- End piece of a flat-oval telescope that carries a forearm support. It locks the length by hand.
- Datum: the telescope's axis; x = 0 at the outer tube's end, positive outward.
- Outer tube: 30 × 15 mm, steel, with a wall of only 1.2 mm that must not be dented. It may be covered for up to 25 mm. Its top has two 4.2 mm holes, at x = −6 and −15.
- Inner tube: 27 × 12 mm, slides through, slotted below.
- An M6 knob from below, at x = 11, pulls a nut that lies inside the inner tube. A 3 mm pin at x = 18.5, fixed in this piece, keeps the nut square.
- Loads: 9 N m of twist round the axis, and 120 N along it when the forearm stands upright.
- Patients may touch it: no sharp corners.
- Permanent on the outer tube. 150 a year.

A thin tube that must not dent rules out clamping this piece on, so it is bonded with epoxy. Its bore is 30.2 × 15.2 mm, a glue line of 0.1 mm, over a lap of 22 mm. Twist then shears the glue by only 9,000 / (2 × 402 × 22) = 0.5 MPa. Two M4 threads from above, 6 and 15 mm along the lap, take set screws that can stand in holes of the tube as pegs, without pressing on it.

Ahead of the tube the bore narrows to 27.3 × 12.3 mm and guides the inner tube. It lies 0.15 mm high, so when the knob draws the nut down, the inner tube seats on the bore's floor in line with the outer one.

The body is 44 × 40 × 23 mm with 3 mm corners, milled from both ends in 6061-T6. This leaves 3.9 mm of thread for the screws. The 3 mm corners round the four long edges only, and alone would leave the rims of both end faces square where a patient may touch them; so the outer rims are rounded to 1 mm. The bore's own rims lie within 0.3 mm of the tubes, out of a finger's reach. A bonded piece needs no clamping slit, and its sides are plain: a slit or groove would only add square edges.

CAD program (build123d, mm):

```python
"""Length clamp. Here the outer tube ends at x = -290, and outward is -x."""

from build123d import *

OUTER_TUBE = (30, 15, 1.2)
OUTER_ENDS = (-290, -78)
INNER_TUBE = (27, 12, 2.5)
CLAMP_ENDS, CLAMP_W, CLAMP_H, CLAMP_KNOB_X, CLAMP_SCREW_X = (-312, -268), 40, 23, -301, (-284, -275)
CLAMP_RIM = 1  # rounds the outer rims of both ends, which patients may touch
NUT_PIN = 7.5  # from the knob; it keeps the nut square
UP = (Align.CENTER, Align.CENTER, Align.MIN)
DOWN = (Align.CENTER, Align.CENTER, Align.MAX)
X, Y, Z = Vector(1, 0, 0), Vector(0, 1, 0), Vector(0, 0, 1)


def at(point, out=Z, x=None):
    """A place whose z points out of the work."""
    return Location(Plane(point, x_dir=x, z_dir=out))


def drill(d, depth, lead=0):
    """A hole down from each place, with its lead-in chamfer."""
    Cylinder(d / 2, depth, align=DOWN, mode=Mode.SUBTRACT)
    if lead:
        Cone(d / 2, d / 2 + lead, lead, align=DOWN, mode=Mode.SUBTRACT)


with BuildPart() as clamp:
    with BuildSketch(Plane.YZ.offset(CLAMP_ENDS[0])):
        RectangleRounded(CLAMP_W, CLAMP_H, 3)
        with Locations((0, 0.15)):  # the nut draws the tube down onto the floor
            SlotOverall(INNER_TUBE[0] + 0.3, INNER_TUBE[1] + 0.3, mode=Mode.SUBTRACT)
    extrude(amount=CLAMP_ENDS[1] - CLAMP_ENDS[0])
    with BuildSketch(Plane.YZ.offset(OUTER_ENDS[0])):
        SlotOverall(OUTER_TUBE[0] + 0.2, OUTER_TUBE[1] + 0.2)
    extrude(amount=CLAMP_W, mode=Mode.SUBTRACT)
    with Locations(at((CLAMP_KNOB_X, 0, -CLAMP_H / 2), -Z)):
        drill(6.6, CLAMP_H / 2)
    with Locations(at((CLAMP_KNOB_X - NUT_PIN, 0, -CLAMP_H / 2), -Z)):
        drill(3, CLAMP_H / 2)
    with Locations(*[(x, 0, CLAMP_H / 2) for x in CLAMP_SCREW_X]):
        drill(4, CLAMP_H / 2)
    faces = clamp.faces().sort_by(Axis.X)
    fillet(faces[0].outer_wire().edges() + faces[-1].outer_wire().edges(), CLAMP_RIM)

result = clamp.part
```
